A robot carries small parts in long holders on its deck, each made of two halves that meet end to end. Six halves are needed.

Datum: the seam, on the deck's surface; x away from the seam.
- Eleven rubber fins stand across the half, 2 mm thick, 65.4 mm wide, from 2 to 27 mm above the deck. The first is centred at x 28, the pitch is 6.2.
- Each fin has a barb at both ends, 0.8 mm proud, between heights 14.5 and 24.8. The fins must snap in from above and be replaceable.
- A pan 62.6 mm wide and 5 mm high lies across the seam to x 26, 2 mm above the deck; the gripper needs free access from the sides there.
- The deck, 2 mm thick, has 3.4 mm holes at x 97.5, y ±24, reached from below.
- Parts weigh up to 0.9 kg and may be oily.

Six pieces don't pay for a mould, so this is printed from PETG filament, standing on its flat underside.

It is an open box, 105 x 68 x 28 mm, with 2.4 mm walls and a 2 mm floor. Each fin stands in a groove 2.2 mm wide and 1.2 mm deep in both side walls. Slots through the walls, from 14 to 25 mm high, catch the barbs: a fin snaps in from above and is pushed free through the slot.

Near the seam the side walls drop to 7 mm, so the fingers can reach a part on the pan from the side. The wall rises in a curve to full height at x 26.5, just before the first fin.

Two bosses, 8 mm across and 11 mm high, take thread-forming screws from under the deck, in 2.5 mm pilot holes 9 mm deep. The half stops 0.1 mm short of the seam, so print scatter doesn't force the pair apart.

The part in build123d (millimetres):

```python
"""Holder half. x runs from the seam in the holder's middle. The fins stand in grooves, and their tabs catch in the slots."""

import math
from build123d import *

HOLDER_L = 105
HOLDER_W = 68
HOLDER_H = 28
HOLDER_WALL = 2.4
FIN_X, FIN_PITCH, FINS, FIN_T, FIN_TAB_Z, HOLDER_FLOOR, HOLDER_SCREWS = 28, 6.2, 11, 2, (14, 25), 2, ((97.5, -24), (97.5, 24))
STIFF_PILOT = 2.5
UP, DOWN = (Align.CENTER, Align.CENTER, Align.MIN), (Align.CENTER, Align.CENTER, Align.MAX)
FLIP, CUT = Rot(180, 0, 0), Mode.SUBTRACT


def frame(origin, z, x=None):
    return Plane(origin=origin, x_dir=x, z_dir=z).location


def spots(points, z=0):
    return [Pos(x, y, z) for x, y in points]


def holes(places, d, depth):
    """Round holes, each down from its place."""
    with Locations(*places):
        Cylinder(d / 2, depth, align=DOWN, mode=CUT)


def bosses(places, d, height):
    with Locations(*places):
        Cylinder(d / 2, height, align=UP)


def slab(x0, x1, y0, y1, z0, z1, mode=Mode.ADD):
    with Locations(((x0 + x1) / 2, (y0 + y1) / 2, (z0 + z1) / 2)):
        Box(abs(x1 - x0), abs(y1 - y0), abs(z1 - z0), mode=mode)


def outline(points, plane=Plane.XY):
    """A face through points; a third number is the radius of the arc that arrives there, positive if it turns left."""
    edges = []
    for a, b in zip(points, points[1:] + points[:1]):
        p, q = Vector(*a[:2]), Vector(*b[:2])
        if len(b) > 2:
            sag = math.copysign(abs(b[2]) - math.sqrt(b[2] ** 2 - (q - p).length ** 2 / 4), b[2])
            edges.append(Edge.make_three_point_arc(p, (p + q) / 2 + (q - p).normalized().cross(Vector(0, 0, 1)) * sag, q))
        else:
            edges.append(Edge.make_line(p, q))
    return plane * Face(Wire(edges))


FIN_PLACES = [frame((FIN_X + k * FIN_PITCH - FIN_T / 2, 0, 0), (1, 0, 0), (0, 1, 0)) for k in range(FINS)]
FIN_REACH = (HOLDER_W - HOLDER_WALL) / 2  # to the floor of a groove

half, wall, bank = HOLDER_W / 2, HOLDER_WALL, FIN_X - 3.5
with BuildPart() as holder:
    side = [(0.1, 0), (HOLDER_L, 0), (HOLDER_L, HOLDER_H), (bank + 2, HOLDER_H), (bank, HOLDER_H - 2, 2), (bank, 11), (bank - 4, 7, -4), (0.1, 7)]
    extrude(outline(side, Plane.XZ), amount=half, both=True)
    slab(0, HOLDER_L - wall, wall - half, half - wall, HOLDER_FLOOR, HOLDER_H, CUT)
    for x in (p.position.X for p in FIN_PLACES):
        slab(x - 0.1, x + FIN_T + 0.1, -FIN_REACH, FIN_REACH, HOLDER_FLOOR, HOLDER_H, CUT)
        slab(x - 0.1, x + FIN_T + 0.1, -half, half, *FIN_TAB_Z, CUT)
    bosses(spots(HOLDER_SCREWS), 8, 11)
    holes([p * FLIP for p in spots(HOLDER_SCREWS)], STIFF_PILOT, 9)

result = holder.part
```
